Flap over the keypad of a robotic mower, opened by hand every few days.

- Datum: x from the rear axle (tail positive), y from the middle, z from the ground.
- It covers a keypad 58 × 72 mm, centred at x 39, on a lid at z 214.
- Hinge: 3 mm pins at x 10.5, z 235. The bonnet's lugs have 3.25 mm bores and start at y ±71.9.
- It opens at least 100 degrees. The fixed panel ahead ends in an arc of 23 mm radius about the hinge, and the cover continues that panel's surface, 8 mm above the body's skin.
- The bonnet under it lies 3 mm above that skin. It is open over the keypad from x -13 to 76: to y ±74 as far back as x 19, then to ±54 at x 23, narrowing to ±50 at x 76.
- The lid holds two magnets, 8 × 3 mm, flush at z 214, x 63, y ±44; they are to keep the flap shut.
- Rain, sun, wet fingers or gloves. 8,000 a year.

A light flap in full sun suits moulded ASA, with a 2.4 mm wall.

The front edge is the part that could jam: a square edge would dig into the fixed panel as the flap turns. I make it an arc of 22 mm radius about the hinge, so it turns down under the panel and never comes nearer to it than 1 mm, until the flap's top rests against the panel at 105 degrees. The edge's lower corner is then only about 0.2 mm above the lid, and may touch it a little sooner; at 100 degrees it has 0.9 mm.

Two ears, 3.7 mm thick, reach down to the pins. Their outer faces are at y ±71.5, 0.4 mm inside the lugs. The bores are 2.96 mm, so the pins press into the ears and turn in the lugs. Two small side cores form them.

Bosses 11 mm across hang down to 0.8 mm above the lid and hold the matching magnets, so the catch has no tongue to wear or snap. Their roots end within the wall, 6 mm above the body's skin: the shallow channel in the flap's top has its floor at 6.4 mm, and roots that ended at 6.5 mm would stand 0.1 mm proud there. At the rear a lip 40 mm wide stands out about 6 mm for a gloved finger.

The part in build123d (millimetres):

```python
"""Keypad cover."""

import math
from functools import cache
from itertools import accumulate, pairwise
from build123d import *

SIDES = (-1, 1)
DRAFT, RIB_DRAFT = 1, 0.6
SCREW_PILOT = 3.3
SCREW_BOSS = 8
KEEL = (-120, 60)
HULL = [
    (-368, 60, 86, 6, 107, 22, 1), (-361, 100, 86, 6, 109, 25, 1), (-355, 128, 86, 6, 112, 30, 1),
    (-348, 151, 87, 6.5, 116, 34, 1.5), (-340, 164, 88, 7, 121, 40, 2), (-329, 173, 90, 7, 128, 45, 2.5),
    (-314, 181, 92, 7, 136, 52, 3), (-275, 196, 97, 7, 149, 59, 5), (-208, 215.5, 106, 6, 160, 62, 7),
    (-150, 229, 114, 6, 166, 65, 8), (-85, 239.5, 121, 6, 171, 72, 9), (-20, 244, 127, 5.5, 174, 88, 10),
    (30, 239, 128, 3.5, 175, 88, 10), (62, 227, 128, 3, 175, 86, 10), (91, 208, 127, 3, 174, 84, 10),
    (116, 181, 125, 3, 172, 82, 10), (133, 150, 123, 3, 170, 80, 10), (141, 110, 121, 3, 168, 78, 10),  # tail
    (143, 60, 121, 3, 168, 78, 10),
]
PANEL_UNDER, PANEL_TOP, PANEL_WALL, CHANNEL_DEPTH = 3.15, 8, 2.4, 1.6
PANEL = [(-249, 39), (-207, 48), (-154, 58), (-90, 67), (-6, 73), (60, 72), (102, 67)]
CHANNEL = [(-168, 15), (-130, 24), (-75, 34), (-6, 41), (60, 42), (122, 39)]
HINGE_X, HINGE_Z, HINGE_PIN, EAR_Y, LUG_Y, EAR_THICK = 10.5, 235, 3, 67.8, 74.4, 4
SEAM_R = 22
CATCH_AT, CATCH_GAP, CATCH_MAGNET = (63, 44), 0.8, (8, 3)  # a pair of magnets on each side keeps the cover shut
COVER_LIP, COVER_LIP_Z = (7, 40), 202.5  # a finger lifts the cover by it
HOOD_Z = 214


def tan(degrees):
    return math.tan(math.radians(degrees))


def both_sides(points):
    """The points (x, y) and their mirror images."""
    return [(x, side * y) for x, y in points for side in SIDES]


def outline(points):
    return Wire.make_polygon([Vector(p) for p in points])


def along_y(profile, y0, y1):
    """A side view, given as points (x, z) or as a wire in the XZ plane, drawn out from y0 to y1."""
    wire = profile if isinstance(profile, Wire) else outline((x, 0, z) for x, z in profile)
    return Solid.extrude(Face(wire).translate((0, y0, 0)), (0, y1 - y0, 0))


def along_z(plan, z0, z1):
    wire = plan if isinstance(plan, Wire) else outline(plan)
    return Solid.extrude(Face(wire).translate((0, 0, z0)), (0, 0, z1 - z0))


def spun(profile, x=0, y=0):
    """The points (r, z) turned about an upright axis."""
    return Solid.revolve(Face(outline((x + r, y, z) for r, z in profile)), 360, Axis((x, y, 0), (0, 0, 1)))


def post(x, y, tip, root, d, draft=RIB_DRAFT):
    """A round that is d across at its tip and widens toward its root."""
    return spun([(0, tip), (d / 2, tip), (d / 2 + abs(root - tip) * tan(draft), root), (0, root)], x, y)


def boss(x, y, tip, root, d=SCREW_BOSS, pilot=SCREW_PILOT):
    """A screw boss, cored down to its root, with a lead-in."""
    grow, lead = abs(root - tip) * tan(RIB_DRAFT), math.copysign(0.5, root - tip)
    return spun([(pilot / 2 + 0.5, tip), (d / 2, tip), (d / 2 + grow, root), (pilot / 2 - grow, root), (pilot / 2, tip + lead)], x, y)


def magnet_pockets(mouth, way):
    """For the magnets of the cover's catch, upward (1) or downward (-1)."""
    return [post(x, y, mouth + way * CATCH_MAGNET[1], mouth, CATCH_MAGNET[0] + 0.1) for x, y in both_sides([CATCH_AT])]


def block(x0, x1, y0, y1, tip, root, draft=RIB_DRAFT):
    """A rib or pad of these sizes at its tip, which widens toward its root."""
    (x0, x1), (y0, y1) = sorted((x0, x1)), sorted((y0, y1))
    return Solid.make_loft([outline([(x0 - g, y0 - g, z), (x1 + g, y0 - g, z), (x1 + g, y1 + g, z), (x0 - g, y1 + g, z)])
                            for z, g in ((tip, 0), (root, abs(root - tip) * tan(draft)))], ruled=True)


def rod_y(x, z, d, y0, y1):
    return Solid.make_cylinder(d / 2, abs(y1 - y0), Plane((x, min(y0, y1), z), z_dir=(0, 1, 0)))


def shifted(points, by):
    """A line of points in a plane, moved to its left."""
    out = []
    for k, (x, y) in enumerate(points):
        (x0, y0), (x1, y1) = points[max(k - 1, 0)], points[min(k + 1, len(points) - 1)]
        run = math.hypot(x1 - x0, y1 - y0)
        out.append((x - by * (y1 - y0) / run, y + by * (x1 - x0) / run))
    return out


def curve(points, like):
    """A spline through the points, paced like the line that they were shifted from."""
    pace = [0, *accumulate(math.dist(a, b) for a, b in pairwise(like))]
    return Edge.make_spline([Vector(p) for p in points], parameters=pace)


def closed(*edges):
    """A wire of these edges, with a straight line from the end of each to the start of the next."""
    return Wire([e for a, b in pairwise([*edges, edges[0]]) for e in (a, Edge.make_line(a @ 1, b @ 0))])


def plan_ring(half, out, z):
    """The outline with these points on its right side, grown by out, at height z."""
    side = shifted(half, out)
    return closed(curve([(x, y, z) for x, y in side], half), curve([(x, -y, z) for x, y in side[::-1]], half[::-1]))


@cache
def stations():
    """The rows of HULL and those between them, on a natural cubic spline, each with the body's normal."""
    gaps = [math.dist(a[:2], b[:2]) for a, b in pairwise(HULL)]
    columns = []
    for values in zip(*HULL):
        rates = [(b - a) / h for (a, b), h in zip(pairwise(values), gaps)]
        bends = [0] * len(values)
        for _ in range(40):
            for k in range(1, len(gaps)):
                beside = gaps[k - 1] * bends[k - 1] + gaps[k] * bends[k + 1]
                bends[k] = (6 * (rates[k] - rates[k - 1]) - beside) / (2 * (gaps[k - 1] + gaps[k]))
        spots = [(k, i / n) for k, h in enumerate(gaps) for n in [math.ceil(h / 24)] for i in range(n)] + [(len(gaps) - 1, 1)]
        columns.append([(values[k] + t * rates[k] * gaps[k] - gaps[k] ** 2 / 6 * t * (1 - t) * ((2 - t) * bends[k] + (1 + t) * bends[k + 1]),
                         rates[k] + gaps[k] / 6 * ((3 * (1 - t) ** 2 - 1) * -bends[k] + (3 * t * t - 1) * bends[k + 1])) for k, t in spots])
    return [([value for value, _ in row], Vector(-row[1][1], 0, row[0][1]).normalized()) for row in zip(*columns)]


def crown_point(station, y, height):
    (x, z, half, fall, *_), normal = station
    inward = Vector(KEEL[0] - x, 0, KEEL[1] - z).normalized()
    return Vector(x, y, z) + inward * (fall * (y / half) ** 2 - height / abs(inward.dot(normal)))


def bow(a, b, c):
    """The parabola from a over b to c."""
    return Edge.make_bezier(a, b * 2 - (a + c) / 2, c)


def keel_point(station, y):
    x, z = station[0][:2]
    return Vector(KEEL[0], y, KEEL[1]) + Vector(x - KEEL[0], 0, z - KEEL[1]).normalized() * 12


@cache
def crown(height, half=150):
    """All that lies under a surface at this height over the shell's crown."""
    return Solid.make_loft([closed(bow(*(crown_point(s, y, height) for y in (-half, 0, half))),
                                   Edge.make_line(keel_point(s, half), keel_point(s, -half))) for s in stations()])


def rounded_plan(half, out, z, radius):
    face = Face(plan_ring(half, out, z))
    return face.fillet_2d(radius, face.vertices()).outer_wire()


@cache
def spine_body(inset):
    """Top panel and keypad cover as one full body, this far inside their outer face."""
    def plan(z):
        within = inset + (z - 240) * tan(DRAFT)
        return rounded_plan([(PANEL[0][0] + within, PANEL[0][1]), *PANEL[1:-1], (PANEL[-1][0] - within, PANEL[-1][1])], -within, z, 9 - inset)

    with BuildPart() as spine:
        add(Solid.make_loft([plan(180), plan(270)]))
        add(crown(PANEL_TOP - inset), mode=Mode.INTERSECT)
        if inset == 0:
            fillet(spine.faces().sort_by(Axis.Z)[-1].edges(), 3)
        channel = along_z(rounded_plan([(CHANNEL[0][0] - inset, CHANNEL[0][1]), *CHANNEL[1:]], inset, 0, 4 + inset), 170, 275)
        add(channel - crown(PANEL_TOP - inset - CHANNEL_DEPTH), mode=Mode.SUBTRACT)
    return spine.part


@cache
def spine():
    return spine_body(0) - [spine_body(PANEL_WALL), crown(PANEL_UNDER)]


def cover_side(grow):
    """The cover's side of the seam, which is round about the hinge so that the cover can turn under the panel."""
    land = HINGE_X - 19 + 2.5 * bool(grow)
    return rod_y(HINGE_X, HINGE_Z, 2 * (SEAM_R + grow), -90, 90) + along_y([(HINGE_X, 170), (130, 170), (130, 270), (HINGE_X, 270)], -90, 90), land


@cache
def make_keypad_cover():
    behind, land = cover_side(0)
    with BuildPart() as ears:
        add([block(HINGE_X - 4.5, HINGE_X + 4.5, side * EAR_Y, side * (EAR_Y + EAR_THICK - 0.3), HINGE_Z - 4.5, 255) for side in SIDES])
        add([boss(x, y, HOOD_Z + CATCH_GAP, 240, CATCH_MAGNET[0] + 3, CATCH_MAGNET[0] - 1.5) for x, y in both_sides([CATCH_AT])])
        add(magnet_pockets(HOOD_Z + CATCH_GAP, 1), mode=Mode.SUBTRACT)
        add(crown(PANEL_TOP - CHANNEL_DEPTH - 0.4), mode=Mode.INTERSECT)  # they end under the channel's floor
    with BuildPart() as cover:
        add(spine())
        add(behind, mode=Mode.INTERSECT)
        split(bisect_by=Plane.YZ.offset(land), keep=Keep.TOP)
        add(ears.part)
        with BuildSketch(Plane.XY.offset(COVER_LIP_Z)):
            with Locations((PANEL[-1][0] - 0.5, 0)):
                RectangleRounded(2 * COVER_LIP[0], COVER_LIP[1], 5)
            split(bisect_by=Plane.YZ.offset(PANEL[-1][0] - 0.5), keep=Keep.TOP)
        extrude(amount=PANEL_WALL, taper=DRAFT)
        add(rod_y(HINGE_X, HINGE_Z, HINGE_PIN - 0.04, -LUG_Y, LUG_Y), mode=Mode.SUBTRACT)
    return cover.part


result = make_keypad_cover()
```
